A technician pulls a 16 kg rack unit out on its side rails by two handles, one near each end of the front panel. Please design the handle; both are the same, so we need 600 a year.

It stands on the flat front of a 3 mm panel, 88 mm high. The panel has two 4.5 mm holes for it on one vertical line, 14 and 74 mm above the lower edge, and can be reached from behind before the unit is closed. Other screws and controls leave 14 mm free on either side of that line.

The unit may be pulled by one handle alone, so each must take the whole weight, 160 N, straight out from the panel. It is gripped by bare hands, indoors at 0 to 35 °C.

One bent rod makes the whole handle, with no welds and no tool of its own. I use 8 mm stainless steel 304, because hands would wear a paint off.

The legs are 60 mm apart to meet the panel's holes. The bar's centre stands 38 mm out, which leaves 34 mm behind it and 52 mm between the legs for the fingers. Both bends have a 16 mm radius, twice the rod, so it bends without flattening much.

Taken as a simple beam, the bar sees 160 N × 60 mm / 4 = 2,400 N·mm. Over the rod's 50 mm³ that is 48 MPa, far below the steel's yield.

Each end is tapped M4, 12 mm deep, for a screw from behind the panel, so no screw head shows at the front. The tapped hole leaves 2 mm of wall round it. At 80 N a leg, the pull there is only about 2 MPa.

CAD program (CadQuery, mm):

```python
"""Handle. The origin is midway between the feet, on the panel's front and 44 mm above its lower edge; X runs up the panel, Z out from it."""

import cadquery as cq

HANDLE_SPAN = 60
HANDLE_REACH = 38
HANDLE_D = 8
HANDLE_R = 16
HANDLE_TAP = 12

x = HANDLE_SPAN / 2
path = (
    cq.Workplane("XZ")
    .moveTo(-x, 0)
    .lineTo(-x, HANDLE_REACH - HANDLE_R)
    .tangentArcPoint((HANDLE_R, HANDLE_R))
    .lineTo(x - HANDLE_R, HANDLE_REACH)
    .tangentArcPoint((HANDLE_R, -HANDLE_R))
    .lineTo(x, 0)
    .wire()
)
handle = cq.Workplane("XY").center(-x, 0).circle(HANDLE_D / 2).sweep(path)
taps = cq.Workplane("XY").pushPoints([(-x, 0), (x, 0)]).circle(4 / 2).extrude(HANDLE_TAP)

result = handle.cut(taps)
```
